Cooling a 7 W chip in 55 °C air, with the chip below 100 °C, is this part's task, together with a fan that sits within its height. From the chip's axis and the part's underside (z = 0): the lid below is 24 mm square; the impeller is 41 mm across, the fan's stack is 9.4 mm tall and must end below z = 11.8, and its base takes three M1.6 screws, reaching 1.7 mm into this part, at radius 15 mm and 18°, 138° and 258°. Four pins with 2.9 mm shanks pass at x = ±15.5, y = ±24.5, with 6.2 mm heads whose undersides are at z = 7.55, over springs 5 mm wide and 5.25 mm long that press 6 N each. The fan's 1.6 mm lead leaves along y, room is 55 x 70 mm, the card should stay light, and 100,000 are made a year.

Long parallel fins can be extruded, so I take 6063-T6 aluminium: it conducts well and weighs about 26 g here, a third of copper. The bar is sawn to 60 mm, milled in one set-up, tumbled and anodised.

The fan can't sit above the fins, so a pocket of 21.8 mm radius is milled into them, 1.3 mm clear of the blades. Its floor is 2.0 mm thick: enough for the screws' 1.7 mm, and it spreads 7 W to the rim for about 2 K. The fan then ends at z = 11.4.

Twenty fins stand at 2.65 mm pitch, tapering from 1.0 to 0.7 mm, so the channels are at least 1.65 mm wide and the lead lies in one. Four cross cuts, 2.5 mm wide, let air out sideways too.

The springs stand on the 2.3 mm base. Two fins a side are milled away along the length, and a third at the ends, to make room for springs and pin heads.

CAD program (FreeCAD, mm):

```python
"""Heat sink."""

import FreeCAD as App
import Part
from FreeCAD import Vector
from math import cos, radians, sin

SINK_W = 51.5
SINK_L = 60
SINK_H = 10.6
SINK_BASE = 2.3
FINS, FIN_PITCH, FIN_ROOT, FIN_TIP = 20, 2.65, 1, 0.7  # tips as thick as the extrusion die needs
FIN_X = [(i - (FINS - 1) / 2) * FIN_PITCH for i in range(FINS)]
CUT_W, CUT_PITCH = 2.5, 13.25
CUT_Y = [(i - 1.5) * CUT_PITCH for i in range(4)]
POCKET_R, POCKET_FLOOR = 21.8, 2
SEAT_X = [(FIN_X[i] + FIN_X[i + 1]) / 2 for i in (13, 15, 16)]
PINS, PIN_HOLE = [(x, y) for x in (-15.5, 15.5) for y in (-24.5, 24.5)], 3.2
LEG_R = 15
LEG_ANGLE = 18
FAN_SCREW = 1.6
FAN_SCREWS = [(LEG_R * cos(radians(LEG_ANGLE + a)), LEG_R * sin(radians(LEG_ANGLE + a))) for a in (0, 120, 240)]


def sink_profile():
    """The extruded section in (x, z)."""
    fin = ((FIN_ROOT / 2, SINK_BASE), (FIN_TIP / 2, SINK_H), (-FIN_TIP / 2, SINK_H), (-FIN_ROOT / 2, SINK_BASE))
    return [(-SINK_W / 2, 0), (SINK_W / 2, 0)] + [(x + a, z) for x in FIN_X[::-1] for a, z in fin]


def fin_cut(x, y, width, length):
    """A block centred on (x, y) that clears the fins down to the base."""
    return Part.makeBox(width, length, SINK_H, Vector(x - width / 2, y - length / 2, SINK_BASE))


points = [Vector(x, -SINK_L / 2, z) for x, z in sink_profile()]
sink = Part.Face(Part.makePolygon(points + points[:1])).extrude(Vector(0, SINK_L, 0))

# cross cuts
sink = sink.cut([fin_cut(0, y, SINK_W + 2, CUT_W) for y in CUT_Y])

# seats for the springs
seat_x = (SEAT_X[0] + SEAT_X[1]) / 2
sink = sink.cut([fin_cut(x, 0, SEAT_X[1] - SEAT_X[0], SINK_L) for x in (-seat_x, seat_x)])
end_x = (SEAT_X[1] + SEAT_X[2]) / 2
end_y = (CUT_Y[-1] + SINK_L / 2) / 2
sink = sink.cut([
    fin_cut(x, y, SEAT_X[2] - SEAT_X[1], SINK_L / 2 - CUT_Y[-1])
    for x in (-end_x, end_x)
    for y in (-end_y, end_y)
])
sink = sink.removeSplitter()

sink = sink.cut(Part.makeCylinder(POCKET_R, SINK_H, Vector(0, 0, POCKET_FLOOR)))
sink = sink.cut([Part.makeCylinder(PIN_HOLE / 2, SINK_H, Vector(x, y, 0)) for x, y in PINS])
sink = sink.cut([Part.makeCylinder(FAN_SCREW / 2, SINK_H, Vector(x, y, 0)) for x, y in FAN_SCREWS])

result = sink.removeSplitter()
Part.show(result)
```
